- Mounts a NEMA 17 motor on a reducer housing: four M3 on 31 mm, 22 mm pilot, 5 mm shaft 24 mm long, threads 5 mm deep.
- Housing: 60 mm square, with a raised pilot ring 53.97 mm across, 50 mm in the bore and 2 mm high. Three long M4 screws clamp plate and housing, at three corners of a 46 mm square. At the fourth, leads pass in a sleeve of 9.5 mm.
- The reducer's input hub, 10 mm long, begins 3.5 mm inside the housing's end face. The shaft should fill it.
- A square cover, 60 mm outside with 2 mm walls, slides over the motor and is held by one M3 screw through each of the two walls that meet at the leads' corner, 3 mm from its end.
- Torque: 0.28 N m from the motor.
- Quantity: 50 a year.

The motor shaft must run true to the reducer, so the plate is milled from 6061-T6 with the housing's recess and the motor's 22 mm pilot bore in line.

The hub's far end lies 13.5 mm inside the housing. With the motor's face 11 mm outside, the 24 mm shaft reaches 13 mm in and fills 9.5 of the hub's 10 mm. The 11 mm divide into a 5 mm square flange and a 6 mm raised cross.

The cross is 55.7 mm wide and centres the cover's 56 mm inside. Its open corners leave room for the M4 heads and the leads, and its sides take the cover's M3 threads.

The motor's screws come from the reducer side. The 54 mm recess is 3 mm deep, so it takes the housing's pilot and also hides the M3 heads, which reach 49.3 mm across and stand inside the pilot's 50 mm bore. The remaining 8 mm let an M3 x 12 screw enter the motor by 4 mm.

CAD program (FreeCAD, mm):

```python
"""Motor plate. x runs along the motor's axis, from the reducer to the motor; the housing's end face lies at x = 85."""

import FreeCAD as App
import Part
from FreeCAD import Vector

PITCH = {3: 0.5, 4: 0.7, 5: 0.8, 6: 1.0}
CLEARANCE = {3: 3.4, 4: 4.5, 5: 5.5, 6: 6.6}
LEAD_IN = 0.5
CASE = 60
CASE_R = 3
CASE_WALL = 2
CORNER = 23
POCKET_R = 5.5
CASE_SCREWS = [(-CORNER, -CORNER), (-CORNER, CORNER), (CORNER, CORNER)]  # y, z; the fourth corner is the cable way
CABLE_WAY = (CORNER, -CORNER)
MOTOR_WAY = 9.6
REDUCER_END = 85
REDUCER_PILOT = 54
MOTOR_FLANGE, MOTOR_X, MOTOR_RECESS = 90, 96, 3
NEMA_PITCH = 31
NEMA_PILOT = 22
X, Y, Z = Vector(1, 0, 0), Vector(0, 1, 0), Vector(0, 0, 1)
SIGNS = (-1, 1)


def drilled(shape, places, d, depth):
    """Each place is a point and the direction out of the face that it lies on."""
    return shape.cut([Part.makeCylinder(d / 2, depth, point, -out) for point, out in places])


def tapped(shape, places, m, depth):
    """A blind thread, with its tapping hole two pitches deeper."""
    shape = drilled(shape, places, m, depth)
    return drilled(shape, places, m - PITCH[m], depth + 2 * PITCH[m])


def mouth(shape, places, d, size):
    """A 45 degree lead-in or countersink on a hole of diameter d."""
    return shape.cut([Part.makeCone(d / 2 + size, d / 2, size, point, -out) for point, out in places])


def rounded(x, length, width, r, middle=(0, 0)):
    """A square block from x along the motor's axis, with its four long edges rounded."""
    y, z = middle
    block = Part.makeBox(length, width, width, Vector(x, y - width / 2, z - width / 2))
    return block.makeFillet(r, [e for e in block.Edges if e.BoundBox.XLength > length / 2])


def shifted(places, distance):
    """The same places, moved along their own direction."""
    return [(point + out * distance, out) for point, out in places]


def on_axis(x, way=1):
    return [(Vector(x, 0, 0), X * way)]


def around_axis(x, spots, way=1):
    return [(Vector(x, y, z), X * way) for y, z in spots]


def cover_spigot(x, length):
    """The cross that centres a square cover, and leaves the corners to screws and cables."""
    inside = CASE - 2 * CASE_WALL - 0.3
    cross = Part.makeBox(length, inside, inside, Vector(x, -inside / 2, -inside / 2))
    middle = CORNER + 5
    return cross.cut([rounded(x, length, 20, POCKET_R, (i * middle, j * middle)) for i in SIGNS for j in SIGNS])


def cover_holes(x, ways):
    """Screws through the wall of a square cover."""
    return [(X * x + way * (CASE / 2), way) for way in ways]


WALL_GAP = CASE_WALL + 0.15
MOTOR_COVER_X = (MOTOR_FLANGE + MOTOR_X) / 2
RIGHT_COVER_WAYS = (-Z, Y)  # the two walls that meet at the leads' corner
MOTOR_COVER_HOLES = cover_holes(MOTOR_COVER_X, RIGHT_COVER_WAYS)
NEMA_HOLES = [(i * NEMA_PITCH / 2, j * NEMA_PITCH / 2) for i in SIGNS for j in SIGNS]


def make_motor_plate():
    plate = rounded(REDUCER_END, MOTOR_FLANGE - REDUCER_END, CASE, CASE_R)
    plate = plate.fuse(cover_spigot(MOTOR_FLANGE, MOTOR_X - MOTOR_FLANGE)).removeSplitter()
    plate = drilled(plate, on_axis(REDUCER_END, -1), REDUCER_PILOT, MOTOR_RECESS)
    plate = drilled(plate, on_axis(MOTOR_X), NEMA_PILOT, MOTOR_X)
    plate = mouth(plate, on_axis(MOTOR_X), NEMA_PILOT, LEAD_IN)
    plate = drilled(plate, around_axis(MOTOR_X, NEMA_HOLES), CLEARANCE[3], MOTOR_X)
    plate = drilled(plate, around_axis(MOTOR_FLANGE, CASE_SCREWS), CLEARANCE[4], MOTOR_X)
    plate = drilled(plate, around_axis(MOTOR_FLANGE, [CABLE_WAY]), MOTOR_WAY, MOTOR_X)
    return tapped(plate, shifted(MOTOR_COVER_HOLES, -WALL_GAP), 3, 6)


result = make_motor_plate()
Part.show(result)
```
